Please design the seat that ties a swivelling drive unit to a cart's frame. Two per cart, 80 a year.

The datum is the swivel axis and the upper face of the unit's slewing ring. The ring has a 364 mm collar and twelve M12 threads on a 338 circle, the first at 15°. The seat goes between two steel beams whose faces are 496 apart. There are 369 mm free each way along them.

The unit comes up from below with a 232 mm cable drum on top, which must pass. A cable guide lies on the seat, over the ring's screws, on three M6 threads at radius 247, at −65°, −45° and −25°. It needs 38 mm under the deck, which is 65.5 above the datum. A stop block hangs below on two M10 screws at (±10, 215).

The unit pushes up with 50 kN at most and drives with 15 kN at the floor, 370 mm below.

The seat is a short, wide bridge between the beams, with a true face for the ring. I make it from 25 mm S355 plate, 495 × 490, laser-cut and welded in. A plate of 496 would be exactly as wide as the gap, which leaves nothing for the tolerances of cut and beams. At 495 it has 0.5 free at each beam, which the welds bridge.

The ring's screws lie about 140 from each beam on average. Across the middle hole that gives 25,000 × 140 / 24,000 mm³ = 146 N/mm² without the ring's help. Drive at the floor tips the ring with 15,000 × 370 = 5.55 kNm. Along the beams that puts 15.2 kN more on one side of the hole, as the two sides' middles are 365 apart. It comes mostly through the screws near the middle, on average 160 from the beams: 7,600 × 160 / 12,000 mm³ = 101 N/mm² more. Together that is 247 against a yield of 345, and the bolted ring shares it.

A 240 hole passes the 232 drum with 4 mm all round. A recess of 364.4, 2 deep, centres the ring. It is milled after welding, because weld shrinkage would spoil it.

The twelve M12 heads sink into counterbores 13 deep, so the cable guide lies flat. The top is then 23 above the ring, and 42.5 remains under the deck. The M6 holes are tapped through, and the stop block has 11 mm clearance holes. Four 6.6 mm holes hold the plate down while its counterbores are milled, before welding.

The model, in CadQuery:

```python
"""Drive seat. z = 0 is its underside, 2 below the upper face of the slewing ring; x runs across the beams."""

import math
import cadquery as cq

GIRDER = 100
GIRDER_X = 298
SEAT_T, PILOT, PILOT_PLAY = 25, 2, 0.4
BETWEEN_GIRDERS = 2 * GIRDER_X - GIRDER
WELD_GAP = 0.5  # at each beam, for the tolerances of cut and beams
RING_COLLAR = 364
RING_PCDS = (338, 264)
DRIVE_SEAT_L, DRIVE_SEAT_HOLE = 490, 240
STOP_R = 215
STOP_SCREW_X = 10
PAN_EAR_R = 247
CLEARANCE = {3: 3.4, 4: 4.5, 5: 5.5, 6: 6.6, 8: 9, 10: 11, 12: 13.5, 16: 17.5}
COUNTERBORE = {8: (14, 9), 10: (17, 11), 12: (20, 13)}


def polar(radius, angle, x=0, y=0):
    return (x + radius * math.cos(math.radians(angle)), y + radius * math.sin(math.radians(angle)))


SEAT_STOP_SCREWS = [(-STOP_SCREW_X, STOP_R), (STOP_SCREW_X, STOP_R)]
PAN_SCREWS = [polar(PAN_EAR_R, a) for a in (-65, -45, -25)]
TOOLING = (420, 420)  # holes to screw a plate down for milling


seat = (
    cq.Workplane("XY")
    .rect(BETWEEN_GIRDERS - 2 * WELD_GAP, DRIVE_SEAT_L)
    .circle(DRIVE_SEAT_HOLE / 2)
    .extrude(SEAT_T)
    .faces("<Z")
    .workplane(origin=(0, 0, 0))
    .circle((RING_COLLAR + PILOT_PLAY) / 2)
    .cutBlind(-PILOT)
    .faces(">Z")
    .workplane(origin=(0, 0, SEAT_T))
    .polarArray(RING_PCDS[0] / 2, 15, 360, 12)
    .cboreHole(CLEARANCE[12], *COUNTERBORE[12])
    .pushPoints(PAN_SCREWS)
    .hole(6)
    .pushPoints(SEAT_STOP_SCREWS)
    .hole(CLEARANCE[10])
    .rarray(*TOOLING, 2, 2)
    .hole(CLEARANCE[6])
)

result = seat
```
